A robot's head has a loudspeaker behind each side wall, and each needs a visible cover that lets speech through and keeps fingers and crumbs out.

The cover drops into a recess with round ends, 70.4 mm long, 22.4 mm wide and 1.2 mm deep. Behind the recess is an opening of 66 x 18 mm with the same centre, leaving a narrow ledge all round to fix to. The speaker's mouth, 56 x 15 mm, lies behind that.

No gap may be wider than 2 mm. The cover is wiped daily with a damp cloth and carries no load beyond a pressing finger. Colour goes through the material, because we do not paint plastics. Quantity: 6,000 a year, for left and right together.

One shape should serve both sides, so the pattern is symmetrical about both axes. The piece is a 70 x 22 mm plate with round ends, 0.2 mm clear of its recess all round. It is moulded in dark ABS and bonded to the ledge.

At 1.4 mm thick it stands 0.2 mm proud of the 1.2 mm recess.

All gaps are 1.6 mm wide, under the 2 mm limit. Five straight slots lie at a 3.5 mm pitch, which leaves webs of 1.9 mm. Two curved slots fill each round end, and the straight ones grow longer toward the edges, so a chevron of solid plastic separates the two patterns and ties the webs together.

The open area is about 436 mm² of 1,436, or 30 per cent. Every slot lies within the 66 x 18 mm opening, so none is blocked by the ledge or its adhesive.

The part in build123d (millimetres):

```python
"""Speaker grille."""

from build123d import *

SIDES = (1, -1)
GRILLE_L = 70
GRILLE_B = 22

straight = GRILLE_L - GRILLE_B
with BuildPart() as grille:
    with BuildSketch():
        SlotOverall(GRILLE_L, GRILLE_B)
        for k in range(-2, 3):  # a chevron parts the straight slots from the rings at each end
            with Locations((0, 3.5 * k)):
                SlotOverall(straight - 16 + 4 * abs(k), 1.6, mode=Mode.SUBTRACT)
        for s in SIDES:
            for radius, half in ((3.5, 145), (7, 102)):
                SlotArc(CenterArc((s * straight / 2, 0), radius, 90 - s * 90 - half, 2 * half, mode=Mode.PRIVATE), 1.6, mode=Mode.SUBTRACT)
    extrude(amount=1.4)

result = grille.part
```
